An arm of a toy quadcopter turns on a hinge and must click into place, open and folded. A small spring beside the hinge does this.

Datum: the hinge axis, and a line from it toward the spring.

- Arm root: radius 6.25, with two notches that taper with the mould's draft. Over the spring's height their radius goes from 1.36 to 1.28, and their floors from 5.59 to 5.67 from the axis.
- Slit for the motor's wires, through the root's rim between the notches: 1.0 to 1.6 wide. It passes the spring when the arm is 44° (front) or 56° (rear) from open.
- Pillar: flat face 6.66 from the axis, square to the line, 7.8 to 9.4 to one side of it. The spring may slide there.
- Post: Ø2.5, tapering to 2.4, centre 5.2 from the axis and 12 to the other side. It holds the spring without a screw.
- Height between the post's ledge and a keeper facing it: 6.4 at the front hinges, 6.03 at the rear ones.
- Hold the arm against at least 11 mN m, twice the rotor's reaction, yet let a hand fold it.
- Four per craft: 800,000 a year.

The spring spans pillar and post like a small beam, with its nose between them. I blank and bend it from hard 301 stainless strip, 0.25 mm thick and 6 mm wide, which just fits the smaller height of 6.03 mm.

One end curls 280° into a 2.4 mm eye that grips the post. The other end lies free on the pillar, so the strip can lengthen as it bends. The nose has 45° flanks and a 1.35 mm outer radius, slightly more than the notch's 1.32 mm at mid-height, so its flanks bed on the notch's edges.

With supports 8 and 12 mm from the nose, and both ends free to turn, the rate is about 10 N/mm. The nose is pressed back about 0.45 mm in a notch, 4.4 N. On a 45° flank at 6.2 mm that holds about 27 mN m before friction. On the plain rim it is pressed back 1.05 mm, about 10 N and 800 MPa, which hard strip stands. The eye's grip may stiffen it, so the feel is to be tested.

The nose also drops about 0.2 mm into the wires' slit and catches there: 8 N on a slope of about 25°, or 23 mN m. A hand pushes the arm on, but an arm left there is not open, so the user's guide must say to swing each arm to its end.

The part in CadQuery (millimetres):

```python
"""Detent spring. It runs along x from its free end, with its back on the pillar's face at z = 0. The hinge axis lies along y at x = 9.3, z = 6.66."""

import math
import cadquery as cq

LEAF_T = 0.25
LEAF_W = 6.0
LEAF_R = 1.1
LEAF_FLANK = 0.7
LEAF_TAIL = 9.3
EYELET_Y = 12.0
EYELET_R = 1.2


def beside(point, angle, distance):
    """The point at a distance to the left of a heading."""
    a = math.radians(angle)
    return point[0] - distance * math.sin(a), point[1] + distance * math.cos(a)


def strip(steps, thickness, width):
    """A strip bent in the xz plane, width along y, from the origin along x with its underside on z = 0. steps: flats and, between them, bends (angle up, radius)."""
    here, heading, paths = (0, thickness / 2), 0, []
    for k, step in enumerate(steps):
        if k % 2:
            angle, radius = step
            r = math.copysign(radius + thickness / 2, angle)
            centre = beside(here, heading, r)
            path = [(beside(centre, heading + angle * f, -r), heading + angle * f) for f in (0, 0.5, 1)]
        else:
            a = math.radians(heading)
            end = (here[0] + step * math.cos(a), here[1] + step * math.sin(a))
            path = [(here, heading), (end, heading)]
        paths.append(path)
        here, heading = path[-1]

    back = [path[::-1] for path in reversed(paths)]
    profile = cq.Workplane("XZ", origin=(0, width / 2, 0)).moveTo(*beside(*paths[0][0], thickness / 2))
    for run, side in ((paths, -thickness / 2), (back, thickness / 2)):
        profile = profile.lineTo(*beside(*run[0][0], side))
        for path in run:
            points = [beside(*p, side) for p in path[1:]]
            profile = profile.threePointArc(*points) if len(points) == 2 else profile.lineTo(*points[0])
    return profile.close().extrude(width)


def leaf_steps():
    nose = (2 * (LEAF_R + LEAF_T / 2) + LEAF_FLANK) * math.sqrt(0.5)
    return [LEAF_TAIL - nose, (45, LEAF_R), LEAF_FLANK, (-90, LEAF_R), LEAF_FLANK, (45, LEAF_R), EYELET_Y - nose, (280, EYELET_R), 0.25]


result = strip(leaf_steps(), LEAF_T, LEAF_W)
```
